This is the fixed half of a drone arm's fold. It plugs into the hub and carries the arm, open or folded. Datum: the joint face, on the arm's axis, x outward.

- Hub socket: mouth at x -45, 70 mm deep, square, 38.75 mm at the stop, opening 0.6° a side, corners 6 mm. An upright M5 bolt in an 8 mm sleeve crosses at x -101.
- Pivot: upright 8 mm bolt at x 0, 11 mm to the folding side. The arm's two fingers are 24.9 mm apart; 18 mm rubber discs, 1.5 mm thick, go between. The arm swings 104°.
- A locking nut runs on a 56 × 5 mm stub trapezoidal thread, four and a half turns.
- Two 5 mm leads and one 2.5 mm lead pass through. The 5 mm leads share a plug, 23 × 12.5 mm, which is threaded through with them.

The rotor lifts 285 N, 593 mm out. Wet, 0 to 50 °C. 8,000 a year.

The load is 169 N m at the joint and 182 N m at the hub's mouth. Glass-filled nylon carries it in a hollow section that moulds along its axis.

The shank is square and tapered like its socket, with 0.15 mm of play over its width. At the mouth it is 40 mm square with walls of 4 to 5 mm, which gives about 28 MPa before local peaks. No hole weakens it there; the M5 bolt crosses deeper in.

Outside the hub a funnel leads from the square to the round barrel, with a 30 mm blend outside, so the wall has no sharp step. The thread is cut on a lathe, with a round relief behind it.

The barrel is cut away only at the folding side, so the thread is whole underneath, where lift pulls. A closed tongue, 22.6 mm high at the disc seats, fits between the fingers and squeezes each disc from 1.5 to 1.15 mm. The leads pass beside it.

The part in CadQuery (millimetres):

```python
"""Hinge root."""

import cadquery as cq
from math import radians, tan

DRAFT, CORE_DRAFT, SLIDE_DRAFT = 1, 0.6, 0.55  # moulded walls; cores and ribs; long seats
BEAM_SLEEVE_D = 8
PIVOT_Y = -11
FINGER_R = 9
TONGUE_H, TONGUE_EYE, POCKET_Y, POCKET_R, POCKET_TAPER, FLAT_WALL = 22.6, 5.6, -10.7, 4.6, 4.5, 4.2
PIN_L = 35
PIN_HEAD_D = 12
PIVOT_BORE = 8.1
DISC_D = 2 * FINGER_R
DISC_SEAT = 0.5
MITRE, RELIEF, RELIEF_CORNER = 53, 12, 7  # behind the pivot
ROOT_DEPTH = 39
HINGE_BORE = 45
BULKHEAD = 3
WINDOW_Y0, WINDOW_Y1, WINDOW_W = 1.5, 15.5, 25  # cable way, which the lead's plug passes
THREAD_D = 56
THREAD_PITCH = 5
THREAD_ANGLE = 30
THREAD_DEPTH, THREAD_TIP = 2, 2.1  # of the groove in either piece
ROOT_THREAD_L = 23
RUN_OUT = 5.5
ROOT_RELIEF_D = 51.8
ROOT_RELIEF_W, RELIEF_R = 7.5, 2.5  # the root's relief is cut by a round tool
FLARE, FLARE_R, FUNNEL, FUNNEL_W = ((-27, 26.1), (-42.5, 19.5)), 30, ((-21.5, 22.25), (-ROOT_DEPTH, 15.6)), 31.6
ROOT_NECK = 45  # joint face to hub
SHANK_TIP = 38.6
SHANK_HOLLOW = 34.2
SHANK_L = 70
SHANK_R = 6
HOLLOW_H, HOLLOW_R = 33, 5.5  # the tip bears on its floor and corners, which are thicker than its sides
THROAT_H, THROAT_R, FUNNEL_R = 30.4, 4, 2  # the shank's roof and floor thicken towards the funnel
ROOT_BOLT_X = -56
SLEEVE_HOLE = BEAM_SLEEVE_D + 0.2


def rise(length, angle):
    return length * tan(radians(angle))


def rectangle(width, height, radius):
    return cq.Sketch().rect(width, height).vertices().fillet(radius).reset()


def turn(points):
    """Revolves a half section of (x, radius) points about the x axis."""
    return cq.Workplane("XZ").polyline(points).close().revolve(360, (0, 0, 0), (1, 0, 0))


def shank_section(x, width, radius, height=None):
    """A section across the shank, to be placed on the YZ plane."""
    return rectangle(width, height or width, radius).moved(cq.Location(cq.Vector(0, 0, x)))


def shank_width(from_tip):
    return SHANK_TIP + 2 * rise(from_tip, CORE_DRAFT)


def hinge_relief():
    """What is cut from the root behind the joint face, so that it can fold and the pin's head can pass.
    Every arm folds sideways, so the thread is whole underneath, where thrust pulls the joint open."""
    edge, knee, head = -THREAD_D / 2 - 2, PIVOT_Y - RELIEF / tan(radians(MITRE)), PIN_HEAD_D / 2 + 0.4
    corner = (-RELIEF, PIVOT_Y - 2.5)
    outline = [(1, PIVOT_Y + head + 0.3), (2 - head, PIVOT_Y + head), corner, (-RELIEF, knee),
               (-rise(PIVOT_Y - edge, MITRE), edge), (1, edge)]
    return (
        cq.Workplane("XY")
        .polyline(outline)
        .close()
        .extrude(THREAD_D, both=True)
        .edges(cq.selectors.NearestToPointSelector((*corner, 0)))
        .fillet(RELIEF_CORNER)
    )


def tongue_plan(y, r):
    """A round nose on a web that runs back to the root's bulkhead, and widens by its draft."""
    back = ROOT_DEPTH + BULKHEAD
    half = r + rise(back, CORE_DRAFT)
    return (
        cq.Workplane("XY")
        .moveTo(0, y + r)
        .lineTo(-back, y + half)
        .lineTo(-back, y - half)
        .lineTo(0, y - r)
        .threePointArc((r, y), (0, y + r))
        .close()
    )


def drafted_slab(thickness, depth, draft=CORE_DRAFT):
    """What lies between two levels, which part by their draft towards the bulkhead."""
    ends = ((-RELIEF, -1), (depth, -1), (depth, 1), (-RELIEF, 1))
    points = [(-x, s * (thickness / 2 + rise(x, draft))) for x, s in ends]
    return cq.Workplane("XZ").polyline(points).close().extrude(THREAD_D, both=True)


def tongue():
    """The root's tongue as a solid, with a half-round seat for a friction disc on each face."""
    seats = (
        cq.Workplane("XY", origin=(0, PIVOT_Y, 0))
        .circle(DISC_D / 2 + 0.3)
        .extrude(TONGUE_H, both=True)
        .cut(drafted_slab(TONGUE_H, RELIEF))
    )
    return (
        tongue_plan(PIVOT_Y, FINGER_R)
        .extrude(THREAD_D, both=True)
        .intersect(drafted_slab(TONGUE_H + 2 * DISC_SEAT, ROOT_DEPTH + BULKHEAD))
        .cut(seats)
    )


def cable_window():
    plane = cq.Plane(origin=(-ROOT_DEPTH, (WINDOW_Y0 + WINDOW_Y1) / 2, 0), xDir=(0, 1, 0), normal=(-1, 0, 0))
    return cq.Workplane(plane).placeSketch(rectangle(WINDOW_Y1 - WINDOW_Y0, WINDOW_W, 3)).extrude(BULKHEAD, taper=DRAFT)


def thread_groove():
    """The lock's groove, sunk into the thread's diameter, one turn at a time."""
    surface = THREAD_D / 2
    floor, over = surface - THREAD_DEPTH, surface + 0.2
    flare = THREAD_TIP / 2 + rise(THREAD_DEPTH + 0.2, THREAD_ANGLE / 2)
    path = cq.Wire.makeHelix(THREAD_PITCH, THREAD_PITCH, surface)
    coil = (
        cq.Workplane("XZ")
        .polyline([(floor, -THREAD_TIP / 2), (over, -flare), (over, flare), (floor, THREAD_TIP / 2)])
        .close()
        .sweep(path, isFrenet=True)
        .val()
    )
    return [coil.moved(cq.Location(cq.Plane(origin=(k * THREAD_PITCH, 0, 0), xDir=(0, 0, 1), normal=(1, 0, 0))))
            for k in range(-5, 1)]


def shank_hollow():
    """The room that the mould's core leaves in shank and tongue."""
    back = ROOT_DEPTH + BULKHEAD
    hollow = (
        cq.Workplane("YZ")
        .placeSketch(shank_section(tip, SHANK_HOLLOW, HOLLOW_R, HOLLOW_H), shank_section(-back, FUNNEL_W, THROAT_R, THROAT_H))
        .loft()
    )
    return (
        tongue_plan(POCKET_Y, POCKET_R)
        .extrude(THREAD_D, both=True)
        .intersect(drafted_slab(TONGUE_H - 2 * TONGUE_EYE, back, POCKET_TAPER))
        .union(hollow)
    )


def beyond_flat(draft, inset=0):
    """All that lies outside the root's flat side."""
    plane = cq.Plane(origin=(-ROOT_THREAD_L, inset - root_width / 2, 0), xDir=(0, 0, 1), normal=(rise(1, draft), -1, 0))
    return cq.Workplane(plane).rect(4 * THREAD_D, 4 * THREAD_D).extrude(THREAD_D)


def root_funnel():
    """The room in the barrel, with the cable way at its end."""
    square = (
        cq.Workplane("YZ")
        .placeSketch(*[shank_section(x, FUNNEL_W + 2 * rise(x + ROOT_DEPTH, SLIDE_DRAFT), FUNNEL_R) for x in (-ROOT_DEPTH, 0)])
        .loft()
    )
    return (
        turn([(0, 0), (0, HINGE_BORE / 2), *FUNNEL, (-ROOT_DEPTH, 0)])
        .union(square)
        .cut(beyond_flat(-SLIDE_DRAFT, FLAT_WALL))
        .union(cable_window())
    )


tip, r, core = -ROOT_NECK - SHANK_L, THREAD_D / 2, ROOT_RELIEF_D / 2
root_width = shank_width(SHANK_L + ROOT_NECK - ROOT_THREAD_L)

barrel = (
    turn([(0, 0), (0, core), (core - r, r - rise(ROOT_THREAD_L + core - r, SLIDE_DRAFT)), (-ROOT_THREAD_L, r),
          (-ROOT_THREAD_L, core + 0.4), *FLARE, (-ROOT_NECK - 10, FLARE[1][1]), (-ROOT_NECK - 10, 0)])
    .edges(cq.selectors.NearestToPointSelector((FLARE[1][0], 0, 0)))
    .fillet(FLARE_R)
)

sections = ((tip, SHANK_TIP - 1.2), (tip + 1, shank_width(1)), (-ROOT_THREAD_L, root_width))
root = (
    cq.Workplane("YZ")
    .placeSketch(*[shank_section(x, across, SHANK_R) for x, across in sections])
    .loft(ruled=True)
    .union(barrel)
)
for coil in thread_groove():
    root = root.cut(coil)
root = root.cut(root_funnel()).cut(hinge_relief()).union(tongue())
for draft in (DRAFT, -CORE_DRAFT):
    root = root.cut(beyond_flat(draft))
root = root.cut(shank_hollow())

groove = rectangle(ROOT_RELIEF_W, r, RELIEF_R).moved(
    cq.Location(cq.Vector(-ROOT_THREAD_L - RUN_OUT / 2, core + r / 2, 0))
)
root = root.cut(cq.Workplane("XZ").placeSketch(groove).revolve(360, (0, 0, 0), (1, 0, 0)))

# No hole weakens the shank at the socket's mouth, where it is bent most.
bolt_hole = cq.Workplane("XY", origin=(ROOT_BOLT_X - ROOT_NECK, 0, 0)).circle(SLEEVE_HOLE / 2).extrude(THREAD_D / 2, both=True)
pivot_hole = cq.Workplane("XY", origin=(0, PIVOT_Y, 0)).circle(PIVOT_BORE / 2).extrude(PIN_L / 2, both=True)
root = root.cut(bolt_hole).cut(pivot_hole)

result = root
```
